The forearm of a 50 kg robot joins the output of a reducer to the wrist and turns with it about its own length, while a drive shaft spins inside. From the reducer's end face as datum, the reducer offers a 172 mm spigot, 11 mm long, twelve M8 threads on a 160 mm circle, the first at 15°, an 8 mm dowel at 80 mm radius, 0°, and a zero mark on its case at 90°; the wrist's face lies 576 mm ahead, with a 112 mm spigot of 5 mm, eight M8 screws (0, ±63, ±90, ±117, 180°) and a dowel slot (30°) on 67 mm radius. The shaft is up to 36 mm thick, and a 36 × 52 × 7 seal at the rear must keep the reducer's grease in. At 1 g the tool brings 1,000 N at up to 1,065 mm, and the 23 kg wrist about 450 N at 800 mm; it works among dust and paint splashes, low mass matters, and 1,500 are built a year.

Low mass and a closed round section suit a cast tube in A356, heat-treated to T6. It is sand cast lying in a split mould, over one round core held at both ends, then machined from both ends.

The tube tapers from 119 to 107 mm outside, with walls of about 9 to 10.5 mm. Just ahead of the rear collar the moment is 1.36 kN m, and 1.36 kN m / 89,300 mm³ gives 15 MPa. Left sharp, the corner between collar and tube would multiply that stress locally by three or more and invite a tear as the casting cools. An 8 mm radius holds the peak to about twice the 15 MPa, or 30 MPa; the washers leave 12.5 mm for it.

The rear collar is 180 mm across, which seats washers on the 160 mm screw circle, and 48 mm thick there. The front flange is only 150 mm, so a long bit passes over it to reach those screws. A web behind the main bore narrows to 46 mm and holds the shaft seal.

Both ends have bored pilots and O-ring grooves. The rear dowel slot points at the axis, so the pilot alone centres the joint. A notch at the rear rim marks zero.

The part in CadQuery (millimetres):

```python
"""Forearm, along x: the reducer's end face lies at x = 244, and angles run from +y toward +z."""

import math
import cadquery as cq

PITCH = {8: 1.25}
CLEARANCE = {8: 9}
DRILL_POINT = 140
LEAD_IN = 0.5
O_RING_GROOVE = (2.8, 1.55)
MARK_W, MARK_DEPTH = 1.5, 1


def spun(profile):
    """A profile of (diameter, level) or (diameter, level, radius), revolved about x."""
    spots = [cq.Vector(level, d / 2) for d, level, *_ in profile]
    outline = cq.Workplane("XY").moveTo(spots[0].x, spots[0].y)
    for before, here, after, corner in zip(spots, spots[1:], [*spots[2:], spots[0]], profile[1:]):
        if len(corner) > 2:
            radius = corner[2]
            a, b = (before - here).normalized(), (after - here).normalized()
            half = a.getAngle(b) / 2
            leg, sag = radius / math.tan(half), radius / math.sin(half) - radius
            first, middle, last = here + a * leg, here + (a + b).normalized() * sag, here + b * leg
            outline = outline.lineTo(first.x, first.y).threePointArc((middle.x, middle.y), (last.x, last.y))
        else:
            outline = outline.lineTo(here.x, here.y)
    return outline.close().revolve(360, (0, 0, 0), (1, 0, 0))


def across(level):
    """The workplane across the forearm at a level, with y and z as its axes."""
    return cq.Workplane("YZ", origin=(level, 0, 0))


def bored(level, d, depth):
    """An H7 seat with a lead-in; its depth runs along x."""
    lead = math.copysign(LEAD_IN, depth)
    return spun([(0, level), (d + 2 * LEAD_IN, level), (d, level + lead), (d, level + depth), (0, level + depth)])


def gland(level, ring, way):
    """The groove for an O-ring of that bore."""
    d = ring - 0.4
    return across(level).circle(d / 2 + O_RING_GROOVE[0]).circle(d / 2).extrude(way * O_RING_GROOVE[1])


def blind_hole(d, depth, drill, drill_depth, angle):
    """A tapped or reamed hole in the wrist's face, with the drilled hole below it."""
    tip = drill / 2 / math.tan(math.radians(DRILL_POINT / 2))
    return (
        cq.Workplane("XY", origin=(FORE_END, WRIST_BOLT_R, 0))
        .polyline([(0, 0), (0, d / 2), (-depth, d / 2), (-depth, drill / 2), (-drill_depth, drill / 2), (-drill_depth - tip, 0)])
        .close()
        .revolve(360, (0, 0, 0), (1, 0, 0))
        .rotate((0, 0, 0), (1, 0, 0), angle)
    )


J4_OUTPUT, J4_LENGTH = 172, 72
J4_BOLT_R = 80
RECESS = 5  # depth of the pilots that take a reducer's output
DOWEL, DOWEL_LENGTH, DOWEL_SEAT = 8, 16, 7.98
DOWEL_ROOM = DOWEL_LENGTH / 2 + 1  # depth of the slot that a dowel enters
SLOT_W, SLOT_FLOAT = DOWEL + 0.02, 0.5  # a dowel's slot: its width (F7), and how far the dowel may stand in or out
OUTPUT_RING = 98
TUBE_SEAL = (36, 52, 7)
J4_FACE = 172
FORE_SEAT = J4_FACE + J4_LENGTH
FORE_WEB, FORE_COLLAR, FORE_END = 256, 292, 820
COLLAR_D, WRIST_FLANGE = 180, 150  # a long bit passes the wrist's flange to the collar's screws
FORE_OUTSIDE = [(COLLAR_D, FORE_SEAT - RECESS), (COLLAR_D, FORE_COLLAR), (119, FORE_COLLAR, 8), (106, 690, 300), (WRIST_FLANGE, 786, 40), (WRIST_FLANGE, FORE_END)]
FORE_INSIDE = [(104, FORE_END), (104, 770, 20), (88, 690, 100), (98, FORE_COLLAR, 20), (98, FORE_WEB, 8), (46, FORE_WEB),
               (46, FORE_SEAT - RECESS)]
WRIST_PILOT, WRIST_BOLT_R = 112, 67
WRIST_BOLT_ANGLES = (0, 63, 90, 117, 180, 243, 270, 297)  # a straight bit passes the hub's barrel to each

casting = spun([*FORE_OUTSIDE, *FORE_INSIDE])

# Seats and O-ring grooves
piece = (
    casting
    .cut(bored(FORE_SEAT - RECESS, J4_OUTPUT, RECESS))
    .cut(bored(FORE_END, WRIST_PILOT, -RECESS - 1))
    .cut(bored(FORE_SEAT, TUBE_SEAL[1], TUBE_SEAL[2]))
    .cut(gland(FORE_SEAT, OUTPUT_RING, 1))
    .cut(gland(FORE_END, WRIST_PILOT, -1))
)

# Screws through the collar into the reducer
piece = piece.cut(
    across(FORE_SEAT)
    .polarArray(J4_BOLT_R, 15, 360, 12)
    .circle(CLEARANCE[8] / 2)
    .extrude(FORE_COLLAR - FORE_SEAT)
)

# The wrist's M8 screws and its dowel
for angle in WRIST_BOLT_ANGLES:
    piece = piece.cut(blind_hole(8, 22, 6.8, 22 + 3 * PITCH[8], angle))
piece = piece.cut(blind_hole(DOWEL_SEAT, DOWEL_LENGTH / 2, DOWEL - 0.2, DOWEL_LENGTH / 2 + 2, 30))

# A dowel's slot points at the joint's axis, so the pilot alone centres the two pieces, and the dowel only clocks them.
piece = piece.cut(
    across(FORE_SEAT)
    .center(J4_BOLT_R, 0)
    .slot2D(SLOT_W + 2 * SLOT_FLOAT, SLOT_W)
    .extrude(DOWEL_ROOM)
)

# The zero mark lines up with the mark on the reducer's case when the axis is at zero.
piece = piece.cut(
    across(FORE_SEAT - RECESS)
    .center(0, (84 + 92) / 2)
    .slot2D(92 - 84 + MARK_W, MARK_W, 90)
    .extrude(MARK_DEPTH)
)

result = piece
```
